- A robot's dirt bin slides in and out from the rear like a drawer. This part is the right-hand runway, and must also catch the bin as it is wheeled up by hand.
- Axes: x rearward from the axle, y right from the middle, z up from the floor.
- Support: an upright steel plate, inner face at y 244, from x −95 to 240, top edge at z 63 behind x 76.
- Stop in front: a steel frame whose rear face is at x −95.
- Plastic bin at home: a flat shoulder at z 64 from y 216 outward; below it the bin's keel, side at y 208, joined to the shoulder by an 8 mm round.
- Bin on arrival: up to 15 mm low and 10 mm to one side.
- Load: up to 235 N on this side.
- Free room behind, to x 330.
- Grit gets everywhere. 100 pieces a year.

Running and catching can share one strip: 3 mm S235, 28 mm wide, laser-cut, folded once and welded by its outer edge to the upright plate. Its top is at z 64 and its inner edge at y 216, just where the keel's round ends. A bin that drifts sideways rides up that round and settles back.

If only 50 mm of length carries the whole load at the inner edge, the stress is 235 × 28 / (50 × 3² / 6) = 88 MPa.

Behind x 245 the strip bends down 18° for 62 mm. Its end lies 19 mm lower, under a shoulder that arrives 15 mm low. The inner edge of this ramp is cut back by 14 mm toward the end, which takes in the 10 mm of side error. The cut starts 12 mm past the bend and so stays clear of the fold. The end corners are rounded to 6 mm, so they don't dig into the plastic bin.

The strip alone is too weak for the ramp, which hangs free behind the upright plate's end at x 240. A shoulder 15 mm low first meets it 51 mm behind that end, and the whole load there gives 235 × 51 / (28 × 3² / 6) = 285 MPa, where S235 yields at 235 MPa. So a rib of 3 mm S235 stands under its outer edge from x 200 to 295, with the lower edge at z 36, welded to the strip's underside and to the plate's inner face. At the plate's end the rib is 25 mm high, and even alone carries the load at 235 × 51 / (3 × 25² / 6) = 38 MPa.

The model, in CadQuery, has strip and rib as one solid:

```python
"""Right ledge."""

import math
import cadquery as cq

PLATE_T = 3
RAIL_Y = 244
RAIL_X = 240
LEDGE_Y, LEDGE_Z, LEDGE_RAMP, LEDGE_A, LEDGE_FLARE, LEDGE_R = 216, 64, 62, 18, 14, 6  # the bin slides on these like a drawer; their ends lift and centre it
LEDGE_RIB_X, LEDGE_RIB_Z = (200, 295), 36  # the rib's ends and lower edge
MOUTH_X = -95


def polar(r, angle):
    return r * math.cos(math.radians(angle)), r * math.sin(math.radians(angle))


def make_left_ledge():
    """Its end is bent down and cut away, to pick the bin's snout up from the floor and steer it in."""
    knee = RAIL_X + 5
    along, drop = polar(LEDGE_RAMP, LEDGE_A)
    down, back = polar(PLATE_T, LEDGE_A)
    inner_knee = knee - PLATE_T * math.tan(math.radians(LEDGE_A / 2))
    middle = -(LEDGE_Y + RAIL_Y) / 2
    ledge = (
        cq.Workplane("XZ", origin=(0, -LEDGE_Y, 0))
        .polyline([
            (knee + along, LEDGE_Z - drop),
            (knee, LEDGE_Z),
            (MOUTH_X, LEDGE_Z),
            (MOUTH_X, LEDGE_Z - PLATE_T),
            (inner_knee, LEDGE_Z - PLATE_T),
            (knee + along - back, LEDGE_Z - drop - down),
        ])
        .close()
        .extrude(RAIL_Y - LEDGE_Y)
        .edges(cq.selectors.NearestToPointSelector((knee, middle, LEDGE_Z)))
        .fillet(2 * PLATE_T)
        .edges(cq.selectors.NearestToPointSelector((inner_knee, middle, LEDGE_Z - PLATE_T)))
        .fillet(PLATE_T)
    )

    cos_a, sin_a = polar(1, LEDGE_A)
    ramp = cq.Plane(origin=(knee, -LEDGE_Y, LEDGE_Z), xDir=(cos_a, 0, -sin_a), normal=(sin_a, 0, cos_a))
    flare = (
        cq.Workplane(ramp)
        .polyline([(4 * PLATE_T, 0), (LEDGE_RAMP, 0), (LEDGE_RAMP, -LEDGE_FLARE)])
        .close()
        .extrude(-PLATE_T)
    )
    ledge = ledge.cut(flare).faces(">X").edges("not |Y").fillet(LEDGE_R)

    (front, rear), top = LEDGE_RIB_X, LEDGE_Z - 2  # drawn up into the strip, so that the two fuse
    rib = (  # the rib carries the ramp, which hangs free behind the rail
        cq.Workplane("XZ", origin=(0, PLATE_T - RAIL_Y, 0))
        .polyline([
            (front, LEDGE_RIB_Z),
            (rear, LEDGE_RIB_Z),
            (rear, top - (rear - knee) * math.tan(math.radians(LEDGE_A))),
            (knee, top),
            (front, top),
        ])
        .close()
        .extrude(PLATE_T)
    )
    return ledge.union(rib)


result = make_left_ledge().mirror("XZ")
```
